Air leaving a prosthetic knee's damper is throttled by a screw that the technician sets. Distances run outward from the mouth of the seat hole.

- Seat: a 2 mm hole, 4.5 mm deep.
- Bore: 5.5 mm up to 7.7 mm, then an M7 × 0.5 thread from 8.5 to 14 mm. Air enters from the side, 2 mm out.
- A fixed 1.5 mm pin crosses the bore 8.5 mm out, its centre 2.4 mm off the axis. It is fitted last and must stop the screw from coming out.
- Travel 2.5 turns: fine metering up to 0.25 mm² over the first 1.6, almost free flow when fully open.
- Airtight to the outside at 20 bar, and it must hold its setting.
- Set with a 2.5 mm hex key through a 5 mm hole.
- 3,000 a year, two in each knee.

One turn moves the screw only 0.5 mm, so the taper sets the fineness. It gains 1 mm of radius in 20 mm. After 1.6 turns, or 0.8 mm, the gap is 0.04 mm round a 2 mm hole: 0.25 mm². Ahead of that taper a blunt point leaves the hole in the last turn and frees the flow.

A 5.4 mm land carries a 3.8 × 1 mm O-ring, which seals the bore and whose drag holds the setting. Behind the land the waist is 3 mm, so the stop pin passes with 0.15 mm to spare. When the screw is 2.5 turns out the land meets the pin. When it is shut, the threaded head is still 0.75 mm clear of it.

The head has 3 mm of M7 × 0.5 thread and a broached 2.5 mm socket, 2 mm deep. Brass turns cleanly at this size, does not rust and runs well in an aluminium thread.

CAD program (build123d, mm):

```python
"""Needle."""

import math
from build123d import *

BROACH_STOCK = 0.1
NEEDLE_THREAD = 7
NEEDLE_SEAT_D = 2
NEEDLE_HEX = 2.5
NEEDLE_HEX_DEPTH = 2
NEEDLE_TIP, NEEDLE_LAND, NEEDLE_WAIST, NEEDLE_HEAD, NEEDLE_END = -1.2, 3.9, 6.5, 10, 13  # from the seat; shut, the head is still 0.75 off the stop pin
NEEDLE_STEM_D, NEEDLE_WAIST_D, NEEDLE_LAND_D, NEEDLE_GROOVE_D = 2.2, 3, 5.4, 3.9


def drilled(diameter, depth, point=140):
    """Half section of a drilled hole that runs from z = 0 down."""
    return [(0, 0), (diameter / 2, 0), (diameter / 2, -depth), (0, -depth - diameter / 2 / math.tan(math.radians(point / 2)))]


def turned(outline):
    """A solid of revolution about z from its half section (r, z)."""
    with BuildPart() as solid:
        with BuildSketch(Plane.XZ):
            Polygon(*outline, align=None)
        revolve(axis=Axis.Z)
    return solid.part


def hexagon_socket(flats, depth):
    """A broached key socket with its pilot hole, from z = 0 down."""
    with BuildPart() as socket:
        with BuildSketch():
            RegularPolygon(flats / 2, 6, major_radius=False)
        extrude(amount=-depth)
        add(turned(drilled(flats - BROACH_STOCK, depth)))
    return socket.part


def grooved(radius, groove):
    """The four corners that a groove adds to a rising half section."""
    bottom, low, high = groove
    return [(radius, low), (bottom, low), (bottom, high), (radius, high)]


NEEDLE_GROOVE = (NEEDLE_GROOVE_D / 2, NEEDLE_LAND + 0.65, NEEDLE_WAIST - 0.65)
NEEDLE_TAPER, POINT_TAPER, NEEDLE_BREAK = 20, 0.6, -0.8  # length for each millimetre of radius: the fine taper meters, the point frees the swing in the last turn
BREAK_R = NEEDLE_SEAT_D / 2 + NEEDLE_BREAK / NEEDLE_TAPER
NEEDLE_STEM = [(BREAK_R + (NEEDLE_TIP - NEEDLE_BREAK) / POINT_TAPER, NEEDLE_TIP), (BREAK_R, NEEDLE_BREAK), (NEEDLE_STEM_D / 2, (NEEDLE_STEM_D - NEEDLE_SEAT_D) / 2 * NEEDLE_TAPER),
               (NEEDLE_STEM_D / 2, NEEDLE_LAND), (NEEDLE_LAND_D / 2, NEEDLE_LAND)]

land, waist, thread = NEEDLE_LAND_D / 2, NEEDLE_WAIST_D / 2, NEEDLE_THREAD / 2
with BuildPart() as needle:
    add(turned([
        (0, NEEDLE_TIP), *NEEDLE_STEM, *grooved(land, NEEDLE_GROOVE), (land, NEEDLE_WAIST),
        (waist, NEEDLE_WAIST), (waist, NEEDLE_HEAD), (thread, NEEDLE_HEAD), (thread, NEEDLE_END), (0, NEEDLE_END)]))
    with Locations((0, 0, NEEDLE_END)):
        add(hexagon_socket(NEEDLE_HEX, NEEDLE_HEX_DEPTH), mode=Mode.SUBTRACT)

result = needle.part
```
